Beside the index knuckle of a prosthetic hand, a small flat of the frame is left bare between the covers. Cover it neatly, so that sleeves don't catch there.

Datum: a 1.6 mm screw hole, 5.6 mm deep, in that flat; y toward the fingertip, z toward the hand's index side, x out of the flat. A second hole, 1.8 mm wide and 2 mm deep, lies at y −3. The back cover's edge stands 0.3 mm above the flat from z 2.7 outward, and the hand's outer skin is at z 4.5. A moving rod runs in a channel that begins at z −2.6. The finger's root swings to y 5.6. On the wrist's side the thumb swings in a bay that reaches y −4.5 at the outer skin.

There is no load beyond knocks and the pull of cloth. It must come off with a small screwdriver. Twenty a year.

The free patch is small, so the hood is a single block 9.2 mm long, 6.6 mm wide and 3 mm thick. It ends at y 4.9, which leaves 0.7 mm to the swinging finger, and at z −2.2, 0.4 mm from the rod's channel. Its other end, at y −4.3, stays 0.2 mm clear of the thumb's bay.

One 2 mm tapping screw through a 2.3 mm hole holds it. One screw alone would let it turn into the finger's path, so a 1.6 mm peg, 1.5 mm long, enters the second hole.

The underside is relieved by 0.4 mm from z 2.1 outward. The back cover's edge lies in this step with 0.1 mm to spare, and the hood still sits flat on the frame.

The outer long edge is rounded by 2 mm, so cloth slides over it. I print it in PA12 powder: peg, step, pocket and roundings cost nothing extra, and it can share a build with larger pieces.

A sleeve pulled along the hand meets the short ends. With square edges they would stand 3 mm high and catch it, so their upper edges have the same 2 mm rounding, and only the lowest 1 mm is upright. On top, the screw's pan head would sit 1.7 mm proud, so it is sunk in a pocket 4.2 mm wide and 1.7 mm deep. The pocket is open toward the rod's channel, where only 0.1 mm of wall would be left. Through the remaining 1.3 mm, a 6 mm long screw reaches 4.7 mm into the frame.

CAD program (build123d, mm):

```python
"""Knuckle hood, drawn where it sits in the hand: the brief's datum is at (9.2, 100.5, 39.5), with the same axes."""

from build123d import *

X = Vector(1, 0, 0)
Z = Vector(0, 0, 1)
CUT = Mode.SUBTRACT
STAND = (Align.CENTER, Align.CENTER, Align.MIN)
GAP = 0.3  # a side, between printed faces that move
TAP_PILOT = 1.6
TAP_CLEAR = 2.3
TAP_HEAD = 4.2
PALM_WALL = 1.7
SEAM_GAP = 0.1
BAY_WALL = 9.2
HOOD, HOOD_ROUND = ((BAY_WALL, 12.2), (96.2, 105.4), (37.3, 43.9)), 2  # covers the frame at the index knuckle
HOOD_SCREW, HOOD_PEG = (HOOD[0][1], 100.5, 39.5), (BAY_WALL, 97.5, 39.5)  # peg
HOOD_SINK = 1.7  # depth of the head's pocket, for a screw 6 mm long


def block(x, y, z, mode=Mode.ADD):
    """A box between limits; a single number stands for that much to each side."""
    limits = [v if isinstance(v, tuple) else (-v, v) for v in (x, y, z)]
    with Locations(tuple((a + b) / 2 for a, b in limits)):
        Box(*(abs(b - a) for a, b in limits), mode=mode)


def rod(d, span, at=(0, 0, 0), way=Z, mode=Mode.ADD):
    """A cylinder along way, between two distances from at."""
    with Locations(Plane(Vector(at) + way * min(span), z_dir=way)):
        Cylinder(d / 2, max(span) - min(span), align=STAND, mode=mode)


with BuildPart() as hood:
    block(*HOOD)
    fillet(hood.edges().group_by(Axis.X)[-1].sort_by(Axis.Z)[1:], HOOD_ROUND)  # both ends and the outer long edge, for sleeves
    block((0, BAY_WALL + GAP + SEAM_GAP), HOOD[1], (HOOD[2][1] - PALM_WALL - 2 * GAP, 50), CUT)  # for the back shell's edge
    rod(TAP_PILOT, (-1.5, 0), HOOD_PEG, X)
    rod(TAP_CLEAR, (-5, 0), HOOD_SCREW, X, CUT)
    with BuildSketch(Plane.YZ.offset(HOOD_SCREW[0] - HOOD_SINK)):  # pocket for the screw's head, open toward the rod's channel
        with Locations((HOOD_SCREW[1], HOOD_SCREW[2] - TAP_HEAD)):
            SlotCenterToCenter(2 * TAP_HEAD, TAP_HEAD, 90)
    extrude(amount=5, mode=CUT)

result = hood.part
```
